The right leg of a 2.5 kg robot hangs from this bracket, which also holds the servo that rolls the hip. Take the roll axis, midway between its bearings, as datum: a flat deck lies 68 mm above, with M3 screws 28 inward (one 4 forward, one 6 back) and 5 outward on the centre line; a cradle with end faces 31.2 apart rocks by 20 degrees on two flanged bearings, 8 mm outside and 3 wide with a 0.6 flange; the thigh's sleeve, 45 inside, rises round both bearings to about the datum's height and swings with the leg; and the servo's axis is 49 above, its mounting face 18 in front, with M2 threads 13 and 26 inward, 6 above and below, and a 16 mm horn that points back. The gear on that horn pushes sideways with 143 N at stall, 8 in front of the datum, and its screws are driven from behind; the yearly need is 60.

Two bearings in line, a servo face and a flat top make a U of sheet, open at the bottom. I laser-cut it from 2 mm 5052 and bend it at a 2 mm radius. The walls stand 32 mm apart inside, so the bearings' flanges bear on their outsides and the cradle's ends meet the inner rings. Their seats are reamed for a press fit.

The top is 50 mm wide to reach all three deck screws, which enter clinch nuts. Below, each wall narrows to 14 mm, so that the thigh's sleeve can swing round it. The front wall takes 143 x 25 / 34 = 105 N of the gear's push. Where the strip starts to widen, 18 mm above the axis, that gives 1.9 N m on 65 mm³, or 29 MPa.

The front wall has an 18 mm hole for the horn. A window in the rear wall lets the screwdriver through; the leg's leads come in between the walls, from the open inner side. Black anodising finishes it, but for the bearings' seats: these are reamed afterwards, as the layer would take about 0.01 mm off them.

The part in build123d (millimetres):

```python
"""Right hip hanger, drawn as the left one (outward is +x, the front -y) and mirrored at the end.

z = 0 is the floor; the roll axis lies at z = 115.
"""

import math
from functools import cache
from build123d import *

HIP_Z = 115
PLATE = 2
M2 = 2.2
CLINCH_HOLE = 4.2
CASE_HOLE_X = 6
STD_HOLES = (13, 26)
HORN_D = 16
PIVOT_OD = 8
PIVOT_SEAT = PIVOT_OD - 0.01
MODULE = 1
SECTOR_TEETH = 70
PINION_TEETH = 28
PINION_Z = HIP_Z + MODULE * (SECTOR_TEETH + PINION_TEETH) / 2
HANGER_Y, HANGER_X, DECK_Z = 16, (-35, 15), 183
HANGER_HOLES = ((-28, -4), (-28, 6), (5, 0))
CUT, KEEP = Mode.SUBTRACT, Mode.INTERSECT
X, Y, Z = Vector(1, 0, 0), Vector(0, 1, 0), Vector(0, 0, 1)


def outline(points, radius=0, inset=0):
    """A closed sketch through (u, v) or (u, v, radius), counter-clockwise, with round corners."""
    corners = []
    for before, here, after in zip([points[-1], *points[:-1]], points, [*points[1:], points[0]]):
        p = Vector(here[:2])
        a, b = (Vector(before[:2]) - p).normalized(), (Vector(after[:2]) - p).normalized()
        half, mid = math.radians(a.get_angle(b)) / 2, (a + b).normalized()
        p += mid * (inset / math.sin(half))
        r = here[2] if len(here) > 2 else radius
        r = r and max(r - inset, 0.4)
        corners.append((p + a * (r / math.tan(half)), p + mid * (r / math.sin(half) - r), p + b * (r / math.tan(half)), r))
    edges = []
    for (start, middle, end, r), following in zip(corners, [*corners[1:], corners[0]]):
        edges += [Edge.make_three_point_arc(start, middle, end)] if r else []
        edges += [Edge.make_line(end, following[0])] if (following[0] - end).length > 1e-6 else []
    return Face(Wire(edges))


def oblong(u0, u1, v0, v1, radius=0, inset=0):
    return outline(((u0, v0), (u1, v0), (u1, v1), (u0, v1)), radius, inset)


def disc(d, u=0, v=0):
    return Pos(u, v) * Face(Wire.make_circle(d / 2))


def laid(sketch, axis, at):
    """The sketch, standing across an axis: (u, v) is (y, z) across X, (x, z) across Y and (x, y) across Z."""
    plane = Plane.YZ if axis == X else Plane.XZ if axis == Y else Plane.XY
    return Pos(axis * at) * (plane * sketch)


def pad(sketch, axis, a, b, mode=Mode.ADD):
    """Extrudes a sketch from a to b along an axis."""
    extrude(laid(sketch, axis, min(a, b)), abs(b - a), dir=axis, mode=mode)


def posts(spots, d, axis, a, b, mode=Mode.ADD):
    extrude([laid(disc(d, *spot), axis, min(a, b)) for spot in spots], abs(b - a), dir=axis, mode=mode)


def holes(spots, d, axis, a, b):
    posts(spots, d, axis, a, b, CUT)


def both(spots):
    """The spots and their mirror images across u = 0."""
    return [(s * u, *rest) for u, *rest in spots for s in (1, -1)]


def channel(u0, u1, web, tip, t):
    """The section of a sheet bent into a U: outside from u0 to u1, the web's outside at v = web, the legs' ends at v = tip."""
    inner = web + math.copysign(t, tip - web)
    return outline(((u0, tip), (u0, web, 2 * t), (u1, web, 2 * t), (u1, tip), (u1 - t, tip), (u1 - t, inner, t), (u0 + t, inner, t), (u0 + t, tip)))


def case_holes(rows):
    return both([(CASE_HOLE_X, -y) for y in rows])


@cache
def make_left_hip_hanger():
    with BuildPart() as hanger:
        (inner, outer), y = HANGER_X, HANGER_Y + PLATE
        pad(channel(-y, y, DECK_Z, HIP_Z - 7, PLATE), X, inner, outer)
        pad(outline(((-7, HIP_Z - 7, 6.9), (7, HIP_Z - 7, 6.9), (7, 133, 10), (outer, 148, 6), (outer, DECK_Z + 1), (inner, DECK_Z + 1), (inner, 149, 6), (-7, 133, 10))),
            Y, -y, y, KEEP)
        holes([(0, HIP_Z)], PIVOT_SEAT, Y, -y, y)
        holes([(0, PINION_Z)], HORN_D + 2, Y, -y, 0)
        holes([(v, PINION_Z + u) for u, v in case_holes(STD_HOLES)], M2, Y, -y, 0)
        pad(oblong(-30, 9.5, PINION_Z - 10, PINION_Z + 10, 3), Y, 0, y, CUT)  # for the screwdriver
        holes(HANGER_HOLES, CLINCH_HOLE, Z, DECK_Z - PLATE, DECK_Z)
    return hanger.part


part = make_left_hip_hanger()

with BuildPart() as other:
    mirror(part, about=Plane.YZ)

result = other.part
```
